Cartons on an infeed belt must be led into a straight lane before a robot picks them up. Two of these parts in line make one side of the lane; four serve a conveyor, so 800 are needed a year.

Datum: the end at the joint between the two.

- Each hangs under two steel straps, 5 mm thick with M5 threads, at 87.5 and 507.5 mm.
- Two in line, with a 5 mm joint, must fit a conveyor 1,445 mm long.
- At the lowest place the belt runs 48 mm below the straps.
- Cartons of up to 15 kg slide along at 0.2 m/s and push sideways with up to 44 N. Their print must not be scuffed, and nothing may stand out on the carton's side.

HDPE slides on card without marking it and needs no coating. A plain rectangle does the job except at the joint, so I buy extruded strip of 15 × 45 mm, saw it to 700 mm and mill two bevels at that end. Two and their joint take 1,405 mm.

The screws run upward through the full height. An M5 × 50 passes 45 mm of plastic and fills the 5 mm strap, and its head lies sunk in the underside, 3 mm above the belt at the lowest place. Both sliding faces stay clean. The countersink is 11.8 mm wide, which the 15 mm strip just holds.

The weak spot is the free end, 192.5 mm past the last screw. At 44 N the stress is only 5 MPa, but the tip would give about 25 mm. Cartons should only brush it there; that is to be tested.

Square ends would catch cartons at the joint. One that pushes there with 44 N, 87.5 mm past the screw, bends the first guide out by about 4 mm, and its corner would run into the next one's end. So both sliding faces have a bevel at the joint end, 5 mm deep and 20 mm long; 5 mm of the end's width stays, and all four guides stay alike.

A corner now leaves the first guide's face 67.5 mm past the screw, where the guide gives about 2.5 mm; the entry guide's flare of 3° adds 1.2 mm. The belt carries the corner straight on, 3.7 mm out, onto the next bevel, which begins 5 mm out. That leaves 1.3 mm, so the two guides must be set in line within 1 mm.

CAD program (build123d, mm):

```python
"""Guide. Two make a side: the one along the pick point is straight, and the one at the entry flares. x runs from their joint."""

from typing import NamedTuple
from build123d import *

PITCH = {2.5: 0.45, 3: 0.5, 4: 0.7, 5: 0.8, 6: 1, 8: 1.25, 10: 1.5, 12: 1.75, 16: 2}
CLEAR = {2.5: 2.9, 3: 3.4, 4: 4.5, 5: 5.5, 6: 6.6, 8: 9, 10: 11, 12: 13.5}
SUNK_HEAD = 2.24  # ISO 10642 head over thread
SUNK_BELOW = 0.3  # a countersunk head lies so far under the surface
GUIDE = (700, 15, 45)
GUIDE_JOINT = 5
GUIDE_BEVEL = (20, 5)  # length and depth, on both sliding faces at the joint, so that no carton catches on the next guide's end
GUIDE_POST_X = (90, 510)
Z = Vector(0, 0, 1)


class Bore(NamedTuple):
    """A drilled hole. A tapped one has its thread's diameter; the drill goes three pitches deeper in a blind one, and the tap two past a through one."""
    at: Vector
    along: Vector
    d: float
    depth: float
    tap: bool = False
    blind: bool = False
    sink: float = 0
    ream: bool = False

    core = property(lambda b: round((b.d - PITCH[b.d]) * 20) / 20 if b.tap else b.d)
    threaded = property(lambda b: b.depth + (0 if b.blind else 2 * PITCH[b.d] + 0.1))
    drilled = property(lambda b: b.threaded + (3 * PITCH[b.d] if b.blind else 0.5) if b.tap else b.depth + 1)
    tip = property(lambda b: b.drilled + 0.3 * b.core)


def sunk(points, along, screw, depth):
    return [Bore(Vector(p), along, CLEAR[screw], depth, sink=round(SUNK_HEAD * screw + 2 * SUNK_BELOW, 2)) for p in points]


def drill(bores):
    """Cuts the holes into the part that is being built."""
    cuts = []
    for b in bores:
        side = [(0, -1), (b.sink / 2, -1), (b.sink / 2, 0), (b.d / 2, (b.sink - b.d) / 2)] if b.sink else [(0, -1), (b.d / 2, -1)]
        side += [(b.d / 2, b.threaded), (b.core / 2, b.threaded)] if b.tap else []
        side += [(b.core / 2, b.drilled), (0, b.tip)]
        section = Face(Wire.make_polygon([(r, 0, z) for r, z in side]))
        cuts.append(Solid.revolve(section, 360, Axis.Z).moved(Plane(b.at, z_dir=b.along).location))
    if cuts:
        add(cuts, mode=Mode.SUBTRACT)


GUIDE_SCREW_X = [x - GUIDE_JOINT / 2 for x in GUIDE_POST_X]


def guide_bores():
    return sunk([(x, 0, 0) for x in GUIDE_SCREW_X], Z, 5, GUIDE[2])


with BuildPart() as guide:
    (length, width, height), (bevel, deep) = GUIDE, GUIDE_BEVEL
    half = width / 2
    with BuildSketch():
        Polygon((0, deep - half), (bevel, -half), (length, -half), (length, half), (bevel, half), (0, half - deep), align=None)
    extrude(amount=height)
    drill(guide_bores())

result = guide.part
```
